Electronics on the left of a robot's mast need a mounting panel. Distances out and fore/aft are from the mast's axis, heights down from its top.

The mast's outer face is 66 mm out, with M5 slots 10 mm fore and aft. Two carriages run up and down in front and behind: everything beyond 21 mm fore or aft must stay more than 88.4 mm out, and beyond 46 mm aft more than 90.8 mm, as screw heads stand out from the rear carriage's side there. A motor stands below 353 mm, a stop box above 60 mm.

The electronics sit on a plane 99 mm out:
- three driver holders, 52 mm square, centred 10 mm aft, at 215, 267 and 319 mm; wood screws 14 mm above and below centre, entering 21 mm
- a controller plate, 100 mm wide and 78 mm high, at 140 mm; wood screws 32 mm above and below, entering 11 mm
- three cable ties with small screws: 44 mm fore at 202 and 262 mm, 40 mm aft at 199 mm

All of it weighs under 0.5 kg. One a year.

The carriages leave only a narrow strip to reach the mast through, so the panel has a T section. A plate 100 mm wide and 6 mm thick lies outside the carriages, 4.6 mm clear of them and 2.2 mm clear of the rear one's screw heads. A single rib 34 mm wide runs in to the mast, 4 mm clear of the 21 mm limit on each side.

The rib also gives the screws their depth. All the holders' and the controller's screws lie within it, where 33 mm of plastic takes a 21 mm screw that the 6 mm plate couldn't.

Four M5 screws hold the panel, at 128 and 319 mm down in both slots. Their heads sit at the bottom of 9.5 mm bores with 5 mm of plastic beneath, so short screws do and the electronics cover them.

The plate runs from 93 to 352 mm, above the motor. It is printed in PLA on its outer face with the rib upward, which makes the mounting plane flat.

The part in OpenSCAD (millimetres):

```openscad
// Left panel.

$fn = 96;

SIDES = [1, -1];
CELL = 20;
M5_CLEAR = 5.5;
M5_HEAD = 9.5;
WOOD_L = 25;
WOOD_PILOT = 2.7;
TAPPING_PILOT = 2.3;
MAST_IN = 46;
MAST_OUT = MAST_IN + CELL;
SLOT_NEAR = CELL / 2;
PLATE_T = 5;
PANEL_X = 99;
PANEL_T = 6;
PANEL_W = 100;
PANEL_Z = [-352, -93];
PANEL_R = 8;
PANEL_RIB = 34;
PANEL_ROWS = [-128, -319];
CRADLE = 52;
CRADLE_BASE = 4;
CRADLE_Y = -10;
CRADLE_SCREW = 14;
CRADLE_ROWS = [for (k = [0 : 2]) -215 - CRADLE * k];
EYE_PAD = 2;
EYE_SCREW = 8;
PANEL_TIE_Y = 44;
CARRIER_T = 14;
CARRIER_Z = -140;
CARRIER_SCREW = 32;
PANEL_EYES = [[PANEL_TIE_Y, -262], [PANEL_TIE_Y, -202], [-40, -199]];  // bus, tray, leg
PANEL_H = PANEL_Z[1] - PANEL_Z[0];
eps = 0.01;


// A hole that runs inwards, along +x, from the given place.
module drill(place, d, depth) {
    translate(place)
        rotate([0, 90, 0])
            cylinder(d = d, h = depth);
}

// Pilot hole for a screw whose head lies at height lift above the outer face.
module pilot(y, z, lift, length = WOOD_L, d = WOOD_PILOT) {
    drill([-PANEL_X - lift, y, z], d, length + 1);
}

module plate() {
    translate([-PANEL_X, 0, (PANEL_Z[0] + PANEL_Z[1]) / 2])
        rotate([90, 0, 90])
            linear_extrude(PANEL_T)
                offset(r = PANEL_R)
                    square([PANEL_W - 2 * PANEL_R, PANEL_H - 2 * PANEL_R], center = true);
}

module rib() {
    translate([-PANEL_X + PANEL_T - eps, -PANEL_RIB / 2, PANEL_Z[0]])
        cube([PANEL_X - PANEL_T - MAST_OUT + eps, PANEL_RIB, PANEL_H]);
}

module slot_holes() {
    for (z = PANEL_ROWS, t = SIDES) {
        drill([-MAST_OUT - PLATE_T - eps, t * SLOT_NEAR, z], M5_CLEAR, PLATE_T + 2 * eps);
        drill([-PANEL_X - eps, t * SLOT_NEAR, z], M5_HEAD, PANEL_X - MAST_OUT - PLATE_T + eps);
    }
}

difference() {
    union() {
        plate();
        rib();
    }
    slot_holes();
    for (z = CRADLE_ROWS, s = SIDES)
        pilot(CRADLE_Y, z + s * CRADLE_SCREW, CRADLE_BASE);
    for (s = SIDES)
        pilot(0, CARRIER_Z + s * CARRIER_SCREW, CARRIER_T);
    for (eye = PANEL_EYES)
        pilot(eye[0], eye[1], EYE_PAD, EYE_SCREW, TAPPING_PILOT);
}
```
